This panel closes the cable window in the back of a robot's base and carries all that plugs in there. Take the window's centre as datum: it is 224 wide and 160 high. The base has six M6 threads round it, at 0 and ±123 across, ±90 up and down. The flat round the window allows a panel of 290 × 220 at most.

It carries:
- two upright 16B connector housings: body 34 × 78 behind the panel, flange 44 × 113, M4 screws at 32 × 103
- behind it, a circuit board of 150 × 40 with M3 holes at 140 × 30
- behind it, a cable clamp on two M5 posts 88 apart, centred between the connectors
- an earth screw, M4, on the inside

Plugs are pushed home by hand, about 100 N each. Dust and washing water reach the outside, and a foam gasket will lie between panel and base. Nobody can hold a nut behind it. We build 400 a year.

Everything has to fasten from one side, so the plate itself holds the threads. At 4 mm an M4 gets nearly six turns and an M5 five, and hand force on the plugs is no issue. I laser-cut it flat from S235, then tap and paint it. The threads are masked for that, and a spot 12 mm across stays bare round the earth thread on the inside, as paint would insulate the earth. All fifteen threads run right through the plate and would let washing water in, so every screw and post goes in with a medium-strength thread locker, which seals the thread and still lets a connector be changed. The earth doesn't depend on that thread, as its current passes through the bare spot.

Height is the tight direction. The connectors' screws, 103 apart, reach through the plate, and with the board's 40 they take most of the window's 160 mm. So the connectors sit 22 mm above centre and the board 56 below.

The connectors stand at ±36 mm. That leaves 38 mm between their bodies, where the clamp's two posts fit on the centre line. Each opening is 36 × 82, 1 mm clear of the body on its long sides and 2 at its ends. The earth thread goes beside them, 85 mm from centre.

Outside, 270 × 204 mm overlaps the window by 22 mm or more all round, which gives the gasket its width and the six M6 holes their edge.

The part in FreeCAD (millimetres):

```python
"""Connector panel, lying on its inner face. The origin is the window's centre; seen from outside, x runs to the right and y up, and z points out of the base."""

import FreeCAD as App
import Part
from FreeCAD import Vector

CLEAR = {3: 3.4, 4: 4.5, 5: 5.5, 6: 6.6, 8: 9, 10: 11, 12: 13.5, 16: 17.5}


def oblong(u0, u1, v0, v1, r, start, end):
    """A rectangle with round corners, drawn out from one level to another."""
    box = Part.makeBox(u1 - u0, v1 - v0, end - start, Vector(u0, v0, start))
    return box.makeFillet(r, [e for e in box.Edges if e.BoundBox.ZLength > (end - start) / 2])


PANEL_W = 270
PANEL_H = 204
PANEL_T = 4
PANEL_SCREWS = [(u, v) for u in (-123, 0, 123) for v in (-90, 90)]
SOCKETS, SOCKET_HOLE, SOCKET_SCREWS = [(-36, 22), (36, 22)], (36, 82), (32, 103)
PANEL_EARTH = (-85, 0)


def round_holes(spots, d):
    return [Part.makeCylinder(d / 2, PANEL_T + 2, Vector(u, v, -1)) for u, v in spots]


BOARD_AT = (0, -56)
BOARD_SCREWS = [(u, v) for u in (-70, 70) for v in (-15, 15)]
SOCKET_CORNERS = [(a * SOCKET_SCREWS[0] / 2, b * SOCKET_SCREWS[1] / 2) for a in (-1, 1) for b in (-1, 1)]
SOCKET_SPOTS = [(u + a, v + b) for u, v in SOCKETS for a, b in SOCKET_CORNERS]
STANDOFF_SPOTS = [(BOARD_AT[0] + u, BOARD_AT[1] + v) for u, v in BOARD_SCREWS]
POST_SPAN = 88
POST_SPOTS = [(0, SOCKETS[0][1] + side * POST_SPAN / 2) for side in (-1, 1)]

plate = oblong(-PANEL_W / 2, PANEL_W / 2, -PANEL_H / 2, PANEL_H / 2, 6, 0, PANEL_T)

windows = round_holes(PANEL_SCREWS, CLEAR[6])
windows += [oblong(u - SOCKET_HOLE[0] / 2, u + SOCKET_HOLE[0] / 2, v - SOCKET_HOLE[1] / 2, v + SOCKET_HOLE[1] / 2, 3, -1, PANEL_T + 1)
            for u, v in SOCKETS]

# thread locker seals all of these, as they run right through
taps = round_holes(SOCKET_SPOTS + [PANEL_EARTH], 4) + round_holes(STANDOFF_SPOTS, 3) + round_holes(POST_SPOTS, 5)

result = plate.cut(windows + taps)
Part.show(result)
```
